A cable chain arches over to the machine's vertical slide, and its moving end has to be towed by a bracket. Two side plates rise from the slide; your part joins them and takes the chain.

Datum: midway between the chain's two screws.
- Side plates: 3 mm steel, inner faces 210 mm apart, standing equally far to each side. Their front edges are upright here, from 34 mm below the datum to 16 mm above it, and will be welded to your part.
- Chain end: 105 mm wide, lying flat against the part, held by two M6 screws 70 mm apart on a level line, with nuts on the other side.

Chain and leads pull with up to 50 N in any direction, many times a minute. There is oil mist. We build 20 machines a year, with one each.

The worst direction for a flat strip is square to its face. With 50 N in the middle of 210 mm, a strip 50 × 3 mm sees 35 N/mm² and bends about 0.4 mm. That is low enough for constant reversal, and a cable chain doesn't mind the movement, so folds or ribs aren't needed.

I cut it from DC01 sheet by laser, 216 mm long. It then covers the edges of both side plates, flush with their outer faces, and the weld runs along each corner. Two 6.6 mm holes, 70 mm apart, clear the M6 screws. They sit 16 mm below the top edge and 34 mm above the lower one.

Leads pass close by, so the cut edges are tumbled smooth before welding. Paint goes on when the bracket is complete.

The model, in FreeCAD:

```python
"""Z tow bar. Joins the two side plates in front of the Z chain's moving end; the origin is between that end's screws, y is up, and the chain lies against z = 0."""

import FreeCAD as App
import Part
from FreeCAD import Vector

CLEAR = {4: 4.5, 5: 5.5, 6: 6.6, 8: 9, 10: 11, 12: 13.5, 16: 17.5, 24: 25}
SLIDE_W = 210
BRACKET_T = 3
BRACKET_TOP = 1630
BRACKET_BAR = 50
CHAIN = {"X": (118, 50, 100, 38, 67, 125), "Y": (118, 50, 100, 38, 67, 125), "Z": (105, 35, 89, 25, 46, 250)}
CHAIN_LAY = {"Y": (5, 6, 10), "Z": (2, 23, 8)}  # as drawn: links before the bend, pivots in it, links after it
CHAIN_SCREW_SPAN = 70
Z_ANCHOR_Z = 1890
Z_TOW_Z = Z_ANCHOR_Z + (CHAIN_LAY["Z"][0] - CHAIN_LAY["Z"][2]) * CHAIN["Z"][4]


def about(middle, span):
    return (middle - span / 2, middle + span / 2)


width = SLIDE_W + 2 * BRACKET_T
bar = Part.makeBox(width, BRACKET_BAR, BRACKET_T, Vector(-width / 2, BRACKET_TOP - BRACKET_BAR - Z_TOW_Z, 0))
for x in about(0, CHAIN_SCREW_SPAN):
    bar = bar.cut(Part.makeCylinder(CLEAR[6] / 2, BRACKET_T, Vector(x, 0, 0)))

result = bar
Part.show(result)
```
